- In a robot joint, the power transistors' heat must get from a circuit board to the metal cup of the motor, past a brake and an encoder that lie between.
- Datum: the cup's end face, z 0, and the joint's axis; y points toward the transistors.
- Cup: 125 mm across in the smallest joint. Two M4 threads at x ±12, y 49.5. On the smallest cup, the heads of its own screws, 7 mm across and 4 high, stand at x ±29.4, y 50.9.
- Brake: 80 mm across at its flange, 78 above, up to z 23.
- Encoder: 54 mm across, up to z 33.6.
- Board underside: z 43.6. The hot area is 50 mm wide, from y 18 to 35. A soft thermal pad, 3.5 mm thick when pressed, lies against it.
- Posts stand at x ±41.6, y 24.
- From the pad's face to the cup, no more than 1 K/W.
- Closed, dry space. 600 a year.

The heat has to climb down beside the brake, so the part is a bracket with one constant section. That suits an extrusion: 6063 is sawn to 50 mm lengths, the width of the hot area, and gets two screw holes.

The foot runs from y 41 to 56. It clears the brake's flange by 1 mm, and its outer corners, 61.3 from the axis, still stand on the smallest cup. Its ends clear the screw heads there by 0.9 mm. From there an arm reaches in to y 18, 1 mm above the encoder. Its top is at z 40.1, which presses the pad to 3.5 mm.

That leaves the arm 5.5 mm thick. Over 20 mm of length it makes about 0.36 K/W, and the 15 mm leg about 0.22. The foot's dry joint on the cup, 7.2 cm² at roughly 1 cm²K/W, adds about 0.14. Together that is 0.7 K/W, within the limit. A slope under the arm thickens its root and stays about 3 mm clear of the brake.

The shoulder behind the arm is lower, at z 33, so the M4 heads lie 6.6 mm under the board.

The model, in CadQuery:

```python
"""Heat sink."""

import cadquery as cq

BRAKE_H = 23  # the brake's height
POSTS = (30, 10)  # the lengths of the posts
BOARD_T = 1.6
EAR = 2
SINK_W, SINK_FOOT, SINK_SHOULDER, SINK_FACE, SINK_SCREWS, SINK_PAD = 50, (41, 56), 33, (18, 45), (12, 49.5), (4, 3.5)  # heat sink under the board's transistors; its pad as cut and as squeezed
CLEAR = {4: 4.5}

SINK_TOP = EAR + sum(POSTS) + BOARD_T - SINK_PAD[1]


def heat_sink():
    """Stands on the stator cup and reaches over brake and encoder: it takes the transistors' heat to the cup."""
    (inner, outer), (near, far), under = SINK_FOOT, SINK_FACE, EAR + POSTS[0] + BOARD_T + 1
    profile = [(inner, 0), (outer, 0), (outer, SINK_SHOULDER), (far, SINK_SHOULDER), (far, SINK_TOP), (near, SINK_TOP), (near, under), (inner - 11, under), (inner, BRAKE_H + 2)]
    x, y = SINK_SCREWS
    return (
        cq.Workplane("YZ")
        .polyline(profile)
        .close()
        .extrude(SINK_W / 2, both=True)
        .copyWorkplane(cq.Workplane("XY", origin=(0, 0, SINK_SHOULDER)))
        .pushPoints([(-x, y), (x, y)])
        .hole(CLEAR[4], SINK_SHOULDER)
    )


result = heat_sink()
```
